One upright glowing strip for each of a charger's two ports shows the driver its state, lit by LEDs on a board 8 mm behind the column's front face. The strip fills a round-ended slot of 81.4 × 8.4 mm in a 4 mm front panel, flush with its face, and 1 mm behind the panel the column's steel has a round-ended opening of 79 × 6 mm on the same centre; the panel's edge is 14.5 mm from the slot's long axis, and the sealing tape needs 6 mm of that. As part of the mains enclosure it must resist flame and a 6.8 J blow, outdoors in sun and rain, and 4,000 are needed a year.

The strip has to blur separate LEDs into one light and still take a blow. I mould it in opal polycarbonate V0, tough and flame-retardant. It must be a UV-stabilised grade, rated f1 to UL 746C for outdoor use, since sun yellows plain polycarbonate and makes it brittle. 4,000 a year carry a small mould.

It is hollow from behind, with face and side walls of 1.5 mm. A solid block 5 mm thick would swallow light and sink as it cooled. The hollow also puts the face's inside 8 + 3.5 = 11.5 mm from the board, so the light spreads before it meets the opal.

A rim 3 mm wide and 1 mm thick fills the gap between panel and steel, so the bar can't be pushed in or pulled out. The steel reaches 1 mm under the side walls and takes a blow directly. A wider rim would cut into the tape, which stays 0.5 mm clear of the rim and of the panel's edge and keeps 14.5 - 7 - 2 × 0.5 = 6.5 mm.

The body is 81 × 8 mm, 0.2 mm clear all round for cement, with 1 degree of draft. The 0.2 mm radius at its root fits within that gap.

The model, in OpenSCAD:

```openscad
// Light bar. An opal diffuser, hollow behind; its rim, under z = 0, is shut in between the fascia and the column's steel.

$fn = 96;

T = 1.5;  // face and side walls
SKIN_DRAFT = 1;
ROOT_R = 0.6;
FASCIA_T = 4;  // thickness of the fascia, the front panel
TAPE_T = 1;
INLAY_PLAY = 0.2;  // gap all round the bar in the fascia's slot; the cement fills it
BAR_W = 8;
BAR_H = 81;
BAR_RIM = 3;

ARC_STEPS = 12;
eps = 0.01;

// Half-width of a drafted wall, height h above its foot
function drafted(foot, h) = foot - h * tan(SKIN_DRAFT);

function arc(centre, r, from, to) =
    [for (i = [0 : ARC_STEPS])
        let (a = from + (to - from) * i / ARC_STEPS)
        centre + r * [cos(a), sin(a)]];

// Slot along y with the given half-section: x from its centre line, y up
module slot(section) {
    length = BAR_H - BAR_W;
    for (y = [-length / 2, length / 2])
        translate([0, y, 0])
            rotate_extrude()
                polygon(section);
    rotate([90, 0, 0])
        linear_extrude(height = length, center = true)
            union() {
                polygon(section);
                mirror([1, 0]) polygon(section);
            }
}

module body() {
    foot = BAR_W / 2;
    fillet_centre = [drafted(foot, INLAY_PLAY) + INLAY_PLAY / cos(SKIN_DRAFT), INLAY_PLAY];
    slot(concat(
        [[0, -TAPE_T], [foot + BAR_RIM, -TAPE_T], [foot + BAR_RIM, 0]],
        arc(fillet_centre, INLAY_PLAY, 270, 180 + SKIN_DRAFT),
        [[drafted(foot, FASCIA_T), FASCIA_T], [0, FASCIA_T]]
    ));
}

module hollow() {
    foot = BAR_W / 2 - T;
    top = FASCIA_T - T;
    fillet_z = top - ROOT_R;
    fillet_centre = [drafted(foot, fillet_z + TAPE_T) - ROOT_R / cos(SKIN_DRAFT), fillet_z];
    slot(concat(
        [[0, -TAPE_T - eps], [drafted(foot, -eps), -TAPE_T - eps]],
        arc(fillet_centre, ROOT_R, SKIN_DRAFT, 90),
        [[0, top]]
    ));
}

difference() {
    body();
    hollow();
}
```
